Two lids meet one above the other on the front of a sealed steel box, and something must bridge the opening behind their seam and carry both seals. Heights are from the box's underside: the lower lid's foam band runs from 67.5 to 72.5 and the upper lid's from 75.5 to 86, both on the front plane. The bridge is welded between 1.5 mm front flanges 158 mm apart. It must stay above two fittings on the back of the lower lid, a lamp nut that reaches 54.4 and the washer of a cable-tie stud that reaches 61, and the foam pushes it rearward with about 100 N spread over its length. The air carries oil mist, and 200 boxes are built a year.

Stiffness decides this piece. A flat strip 24 × 1.5 over 158 mm has I = 6.75 mm⁴ and would bow 5 × 100 × 158³ / (384 × 210,000 × 6.75) = 3.6 mm under that load, enough to slacken both seals.

Bending a 12 mm lip back along the top edge raises I to about 540 mm⁴ and cuts the bow to 0.05 mm, still in 1.5 mm DC01 that welds to the flanges without a step.

The strip covers heights 62 to 86. The lip's bend starts at 83, so the lower band lies wholly on flat metal and the upper one has 7.5 mm of it. The lower edge stays 7.6 mm above the lamp nut but only 1 mm above the stud's washer. That is enough, as the lid's 4.5 mm holes let it shift by just 0.25 mm on its M4 screws, but the strip can't grow downward.

It is laser-cut and bent once. At 157.8 mm long it drops between the flanges with 0.1 mm at each end for butt welds made from the front and ground flush, since both foam bands cross them.

The model, in build123d:

```python
"""Cross strip. y = 0 is its top edge, 86 above the box's underside, and +y points down; z = 0 is the front plane, and +z points to the rear."""

from build123d import *

WIDTH = 190
SHEET, BEND_R = 1.5, 1.5
SEAM = 0.2  # root gaps of the two end welds together
FLANGE = 16
OPENING = WIDTH - 2 * FLANGE
SPAN = OPENING - SEAM  # the free front flanges spring to it in the welding jig
STRIP_H = 24
STRIP_LIP = 12


def folded(*corners, thickness=SHEET, radius=BEND_R):
    """Section of bent sheet, from the corners of its middle line."""
    with BuildSketch() as section:
        with BuildLine():
            FilletPolyline(*corners, radius=radius + thickness / 2)
        trace(line_width=thickness)
    return section.sketch


with BuildPart() as strip:
    with BuildSketch(Plane.YZ):
        add(folded((SHEET / 2, STRIP_LIP), (SHEET / 2, SHEET / 2), (STRIP_H, SHEET / 2)))
    extrude(amount=SPAN / 2, both=True)

result = strip.part
```
